This gear passes the drive from a tool holder's input shaft to a parallel shaft. Distances count from the face of the shaft's nearest bearing.
- Mating gear: 30 teeth, module 1.5, 20 degrees, 9 mm wide, standing from 9 to 18 mm; centre distance 42.75 mm. It must turn at 0.9 of the input speed. Backlash 0.08 mm, half from each gear.
- Shaft end: a 13 mm square, 17 mm over its rounded corners, ending at 15.2 mm, with an M6 thread in its end.
- The gear must pass clamping on to the bearing's inner ring, from a countersunk screw in a washer 22 mm across and 2.5 mm thick.
- A fixed ring of 30 mm bore surrounds the shaft up to 8 mm.
- Room round the teeth: 45 mm diameter. Nothing may stand beyond 18.5 mm.
- 25 Nm both ways, up to 6,000 rpm, in grease.
- Yearly need: 300.

The centre distance fixes the teeth: 2 x 42.75 / 1.5 − 30 = 27. They are 43.5 mm over the tips and carry 25 Nm / 0.02025 m = 1,235 N.

The gear is 16MnCr5, turned, hobbed with stock and case-hardened. Its faces are then ground, and wire erosion finishes flanks and square in one holding, so teeth and bore share an axis. The square has 1 mm corner radii.

A 24 mm hub, 9 mm long, reaches through the fixed ring with 3 mm to spare and presses on the bearing. It leaves 3.2 mm of metal outside the square's corners. Being smaller than the 36.75 mm tooth roots, it is out of the way of hob and wire.

The hub also gives the square 15.2 mm of grip. Taking pressure as rising towards the corners, 3 x 25,000 / (15.2 x 11²) is about 41 MPa.

A recess 23 mm across and 2.5 mm deep sinks the washer flush, so everything ends at 18 mm.

The part in FreeCAD (millimetres):

```python
"""Input gear.

z = 0 is the face with the washer's recess, 18 mm from the bearing; z runs towards the bearing.
Names that end in _Y are places along the shaft, counted from the tool holder's mounting face.
"""

import math
import FreeCAD as App
import Part
from FreeCAD import Vector

SPINDLE_Y = -70
PRESSURE_ANGLE = 20
SPUR_BACKLASH = 0.08
SPUR_MODULE = 1.5
INPUT_TEETH = 27
SPUR_W = 9
SPUR_HUB_D = 24
LAY_HUB_L = 0.5
PINION_BACK = 32
SQUARE_AF = 13
SQUARE_R = 1
END_WASHER_D = 22
END_WASHER_T = 2.5
WASHER_RECESS_D = END_WASHER_D + 1
PINION_BEARING = (40, 12, 7.1, 10)  # 7203 B, on the parallel shaft: outside, width, ball, balls
INPUT_BEARING_Y = 6
RIB_W = 1.5
PINION_BACK_Y = SPINDLE_Y + PINION_BACK
RIB_Y = PINION_BACK_Y + PINION_BEARING[1]
CARTRIDGE_END_Y = RIB_Y + RIB_W + PINION_BEARING[1]
SPUR_Y = CARTRIDGE_END_Y + LAY_HUB_L
INPUT_HUB_L = INPUT_BEARING_Y - SPUR_Y - SPUR_W


def land(d, start, end, first=0, last=0):
    """A cylinder in an outline, with the chamfers at its start and its end."""
    return [(d, start, first), (d, end, last)]


def chamfered(outline):
    """The points of an outline with its chamfers worked in."""
    points = []
    for i, (d, z, size) in enumerate(outline):
        corner = Vector(d / 2, 0, z)
        if size:
            neighbours = outline[i - 1], outline[(i + 1) % len(outline)]
            points += [corner + (Vector(n[0] / 2, 0, n[1]) - corner).normalize() * size for n in neighbours]
        else:
            points.append(corner)
    return points


def half_section(outside, inside):
    """Face to revolve about z. Both outlines run the same way."""
    points = chamfered([*outside, *reversed(inside)])
    return Part.Face(Part.makePolygon(points + points[:1]))


def spur_blank(teeth, hub_l):
    """Outside and inside of a spur gear, without its teeth and its square."""
    return ([*land(SPUR_MODULE * (teeth + 2), 0, SPUR_W, 0.3, 0.3), *land(SPUR_HUB_D, SPUR_W, SPUR_W + hub_l)],
            [*land(WASHER_RECESS_D, 0, END_WASHER_T), *land(SQUARE_AF - 1, END_WASHER_T, SPUR_W + hub_l, 0, 1)])


teeth = INPUT_TEETH
hub_l = INPUT_HUB_L

pitch_r = SPUR_MODULE * teeth / 2
base_r, root_r = pitch_r * math.cos(math.radians(PRESSURE_ANGLE)), pitch_r - 1.25 * SPUR_MODULE


def involute(r):
    return math.tan(math.acos(base_r / r)) - math.acos(base_r / r)


half_gap = (math.pi * SPUR_MODULE + SPUR_BACKLASH) / 4 / pitch_r - involute(pitch_r)
radii = [base_r + (pitch_r + 1.2 * SPUR_MODULE - base_r) * i / 5 for i in range(6)]
flank = [Vector(r * math.cos(half_gap + involute(r)), r * math.sin(half_gap + involute(r)), 0) for r in radii]
other_flank = [Vector(p.x, -p.y, 0) for p in flank]

flank_curve = Part.BSplineCurve()
flank_curve.interpolate(flank)
other_flank_curve = Part.BSplineCurve()
other_flank_curve.interpolate(other_flank)

# The root is one smooth curve from flank to flank, upright where it crosses the x axis
root = Vector(root_r, 0, 0)
reach = 1.3 * (flank[0] - root).Length / 3
poles = [flank[0], flank[0] - Vector(1, 0.1, 0) * reach, root + Vector(0, 1, 0) * reach]
poles += [Vector(p.x, -p.y, 0) for p in reversed(poles)]
root_curve = Part.BSplineCurve()
root_curve.buildFromPolesMultsKnots(poles, [4, 2, 4], [0, 1, 2], False, 3)

gap = Part.Face(Part.Wire([
    flank_curve.toShape(),
    root_curve.toShape(),
    other_flank_curve.toShape(),
    Part.LineSegment(other_flank[-1], flank[-1]).toShape(),
])).extrude(Vector(0, 0, SPUR_W))

axis = Vector(0, 0, 1)
gear = half_section(*spur_blank(teeth, hub_l)).revolve(Vector(0, 0, 0), axis, 360)
# Turn the seam into a tooth gap near a corner of the square, where it is cut away
gear = gear.rotated(Vector(0, 0, 0), axis, 3.5 * 360 / teeth)

square = Part.makeBox(SQUARE_AF, SQUARE_AF, SPUR_W + hub_l, Vector(-SQUARE_AF / 2, -SQUARE_AF / 2, 0))
square = square.makeFillet(SQUARE_R, [e for e in square.Edges if e.BoundBox.ZLength > 1])
gear = gear.cut(square)
gear = gear.cut([gap.rotated(Vector(0, 0, 0), axis, (i + 0.5) * 360 / teeth) for i in range(teeth)])

result = gear
Part.show(result)
```
